- Stops oil from slipping past the vane of a small hydraulic rotary actuator.
- Chamber: 16.5 mm wide, 38 mm radius at the tip; the hub's radius is 12 mm. The vane has 0.05 mm of play to each wall.
- The vane has a slot all round its free edges, 6.6 mm wide. It is 4 mm deep at the tip, with a flat floor, and 3.5 mm deep in both sides, with a half-round floor. The side slots run from the hub to the tip.
- Other seals close the hub, and meet this one at 12 mm radius.
- Mineral oil at 21 MPa from either side, about 5 °C in the sea. Swings up to ±65°.
- Must be replaceable without special tools.
- Four a year, plus spares.

Three edges need sealing, and separate strips would leak at the corners. One U-shaped piece goes round the tip and down both sides, and slips on from the tip.

It is cut by laser from 4.76 mm nitrile sheet, which suits mineral oil and needs no mould. The sheet must be of 90 Shore A: at 21 MPa the common 70 Shore would be squeezed into the 0.05 mm of play and nibbled away, while 90 Shore just bridges it. The U stands 0.4 mm beyond the chamber's size at tip and sides, so it is pressed on as soon as the cover closes.

The sheet is thinner than the 6.6 mm slot. Oil enters on the pressure side and pushes the seal across the slot and out against the wall, from whichever side it comes. In the side slots the legs' square corners press into the round floor by about 0.4 mm, with 0.65 mm left open under their middle for oil.

The legs end at 12 mm radius, against the hub's seals.

The model, in build123d:

```python
"""Wrist vane seal."""

import math
from build123d import *

T5 = 4.76
WRIST_VANE = (12, 38, 16.5, 12, 5, 3.3, 65)  # hub radius, tip radius, width, vane thickness, root fillet, chamber corner, half swing; 225 N m at 21 MPa
VANE_SLOT = (6.6, 4)
SEAL_SUNK, SEAL_PROUD = 2.85, 0.4
WAYS = {"+x": (1, 0, 0), "-x": (-1, 0, 0), "+y": (0, 1, 0), "-y": (0, -1, 0), "+z": (0, 0, 1), "-z": (0, 0, -1)}


def across(axis, level):
    return {"x": Plane.YZ.offset(level), "y": Plane.XZ.offset(-level), "z": Plane.XY.offset(level)}[axis]


def rounded_path(corners, closed=True):
    """Lines through the corners (u, v) or (u, v, radius), with an arc at each that has a radius."""
    points, stops = [Vector(*c[:2]) for c in corners], []
    for k, (p, c) in enumerate(zip(points, corners)):
        if len(c) < 3 or not c[2]:
            stops.append([p])
            continue
        a, b = (points[k - 1] - p).normalized(), (points[(k + 1) % len(points)] - p).normalized()
        half = math.acos(a.dot(b)) / 2
        stops.append([p + a * c[2] / math.tan(half), p + (a + b).normalized() * c[2] * (1 / math.sin(half) - 1), p + b * c[2] / math.tan(half)])
    edges = []
    for k, stop in enumerate(stops):
        if len(stop) == 3:
            edges.append(Edge.make_three_point_arc(*stop))
        following = stops[(k + 1) % len(stops)][0]
        if (closed or k + 1 < len(stops)) and (following - stop[-1]).length > 1e-6:
            edges.append(Edge.make_line(stop[-1], following))
    return Wire(edges)


def outline(corners):
    return Face(rounded_path(corners))


def pad(axis, low, high, corners, mode=Mode.ADD):
    with BuildSketch(across(axis, low)) as section:
        add(outline(corners))
    extrude(section.sketch, high - low, dir=WAYS["+" + axis], mode=mode)


sizes = WRIST_VANE

hub, tip, width = sizes[:3]
half = [(tip - VANE_SLOT[1], SEAL_SUNK), (hub, SEAL_SUNK), (hub, -SEAL_PROUD), (tip + SEAL_PROUD, -SEAL_PROUD)]
with BuildPart() as seal:
    pad("z", 0, T5, half + [(x, width - y) for x, y in half[::-1]])

result = seal.part
```
